- Carries a transport robot's two rear castors, and swings so that both stay on uneven floors.
- Datum: the middle of a lengthwise 12 mm pin, 76 mm above the floor.
- Pin: held in cheeks 32.4 mm apart; runs in two bushes, 14 mm outside, with 1 mm flanges. A web joins the cheeks 18 mm above the datum, 42 to 110 mm out.
- Castors: axes 45 mm behind and 186 mm to each side; mounting face 14 mm up; plates 77 x 67 mm, M6 on 61.5 x 51.5 mm. Wheels 75 x 25 mm, trail 30 mm, free to swivel all round.
- A deck lies 24 mm up, with windows 82 x 86.5 mm centred 179 mm out.
- Swing: 1.5° each way, ended softly by two rubber rings, 22 mm across and 12 mm thick, against the web.
- Load: 430 N per castor, 490 N at worst.
- 100 a year.

The beam must pass under a web, over swivelling wheels and up to castor plates behind it. That is a solid with steps on both faces, so it is milled from 6061-T6.

The middle is 30 mm wide, which with two bush flanges leaves 0.4 mm between the cheeks. It is 28 mm high. At the pin the moment is 430 x 0.186 = 80 N m, and with the 14 mm bore taken out the stress is 23 MPa.

At the underside's height a swivelling wheel reaches about 60 mm from its axis, so the underside steps up 62 mm from it. The neck left there is 12 mm thick, and sees about 30 MPa in bending plus some twist, against a yield near 240. The ends crank back to the castors. Their pads are 10 mm thick for the M6 threads, and rise into the deck's windows as the beam swings.

The rings are pressed into pockets 96 mm out, and stand 1.2 mm proud so that rubber meets the web at 1.5°, before metal does.

The part in OpenSCAD (millimetres):

```openscad
// Castor beam. Its ends crank back and up, so that the castors swivel freely under them.

$fn = 96;
eps = 0.01;

SIDES = [-1, 1];  // right and left, or rear and front
LEAD_IN = 0.5;  // chamfer of bores and spigots
CASTOR_X = 310;
CASTOR_Y = 186;
CASTOR_H = 100;
CASTOR_PLATE = [77, 67];
CASTOR_HOLES = [61.5, 51.5];
ARM_T = 30;
BUSH_D = 14;
STOP_D = 22;
STOP_T = 12;

// the rear castors' beam; it swings so many degrees each way to its rubber stops
BEAM_X = -265;
BEAM_H = 28;
BEAM_SWING = 1.5;
BEAM_RING_Y = 96;
RING_PRESS = 0.4;

// y where it cranks back, and where its underside steps up over wheel and fork
BEAM_KNEE = 114;
BEAM_KNEE_R = 10;
BEAM_STEPS = [124, 150];
BEAM_NECK_T = 12;
ROOT_R = 2;
BEAM_PAD_Y = 138;
BEAM_PAD_R = 6;
CLEVIS_WEB = 6;
BEAM_TOP = 90;
BEAM_Z = BEAM_TOP - BEAM_H / 2;
BEAM_END = CASTOR_Y + CASTOR_PLATE[1] / 2;

BEAM_CASTOR_X = -CASTOR_X - BEAM_X;
CLEVIS_TOP = CASTOR_H - BEAM_Z;
RING_SEAT = CLEVIS_TOP - CLEVIS_WEB - STOP_T - (BEAM_RING_Y + STOP_D / 2) * tan(BEAM_SWING);

top = BEAM_H / 2;
neck = top - BEAM_NECK_T;

function unit(v) = v / norm(v);
function xy(p) = [p[0], p[1]];

// The arc of radius r that rounds corner p between its neighbours a and b.
function corner(a, p, b, r) =
    r == 0 ? [p] :
    let (
        u = unit(a - p),
        v = unit(b - p),
        half_angle = acos(u * v) / 2,
        centre = p + unit(u + v) * r / sin(half_angle),
        start = p + u * r / tan(half_angle) - centre,
        from = atan2(start[1], start[0]),
        sweep = (180 - 2 * half_angle) * sign(u[1] * v[0] - u[0] * v[1]),
        steps = ceil($fn * abs(sweep) / 360)
    )
    [for (i = [0 : steps]) centre + r * [cos(from + sweep * i / steps), sin(from + sweep * i / steps)]];

// A closed outline through points; a third number is the radius of that corner.
module outline(points, radius = 0) {
    n = len(points);
    polygon([
        for (i = [0 : n - 1])
            each corner(
                xy(points[(i + n - 1) % n]),
                xy(points[i]),
                xy(points[(i + 1) % n]),
                len(points[i]) > 2 ? points[i][2] : radius
            )
    ]);
}

// The outline whose one half, at +y, is given.
function symmetric(half) = concat(
    half,
    [for (i = [len(half) - 1 : -1 : 0])
        let (p = half[i]) [p[0], -p[1], if (len(p) > 2) p[2]]]
);

module beam_plan() {
    front = BEAM_CASTOR_X + CASTOR_PLATE[0] / 2;
    rear = BEAM_CASTOR_X - CASTOR_PLATE[0] / 2;
    outline(symmetric([
        [ARM_T / 2, BEAM_KNEE, BEAM_KNEE_R],
        [front, BEAM_PAD_Y, BEAM_KNEE_R],
        [front, BEAM_END],
        [rear, BEAM_END],
        [rear, BEAM_END - CASTOR_PLATE[1]],
        [-ARM_T / 2, BEAM_KNEE, BEAM_KNEE_R]
    ]), radius = BEAM_PAD_R);
}

// Side view, with z along x.
module beam_side() {
    inner = BEAM_STEPS[0];
    outer = BEAM_STEPS[1];
    outline(symmetric([
        [-top, inner],
        [neck, inner, ROOT_R],
        [neck, outer],
        [top, outer, ROOT_R],
        [top, BEAM_END],
        [CLEVIS_TOP, BEAM_END],
        [CLEVIS_TOP, BEAM_PAD_Y],
        [top, BEAM_PAD_Y, ROOT_R]
    ]));
}

// The pivot's bore along x, chamfered at both ends.
module bush_bore() {
    rotate([0, 90, 0]) {
        cylinder(d = BUSH_D, h = ARM_T + 2 * eps, center = true);
        for (end = [0, 1])
            mirror([0, 0, end])
                translate([0, 0, ARM_T / 2 - LEAD_IN])
                    cylinder(d1 = BUSH_D, d2 = BUSH_D + 2 * (LEAD_IN + eps), h = LEAD_IN + eps);
    }
}

difference() {
    intersection() {
        linear_extrude(2 * CLEVIS_TOP, center = true)
            beam_plan();
        rotate([0, -90, 0])
            linear_extrude(2 * BEAM_END, center = true)
                beam_side();
    }

    bush_bore();

    // seats of the rubber stops
    for (s = SIDES)
        translate([0, s * BEAM_RING_Y, RING_SEAT])
            cylinder(d = STOP_D - RING_PRESS, h = STOP_T);

    // threads for the castors' plates
    for (s = SIDES, i = SIDES, j = SIDES)
        translate([
            BEAM_CASTOR_X + i * CASTOR_HOLES[0] / 2,
            s * CASTOR_Y + j * CASTOR_HOLES[1] / 2,
            top - eps
        ])
            cylinder(d = 6, h = CLEVIS_TOP - top + 2 * eps);
}
```
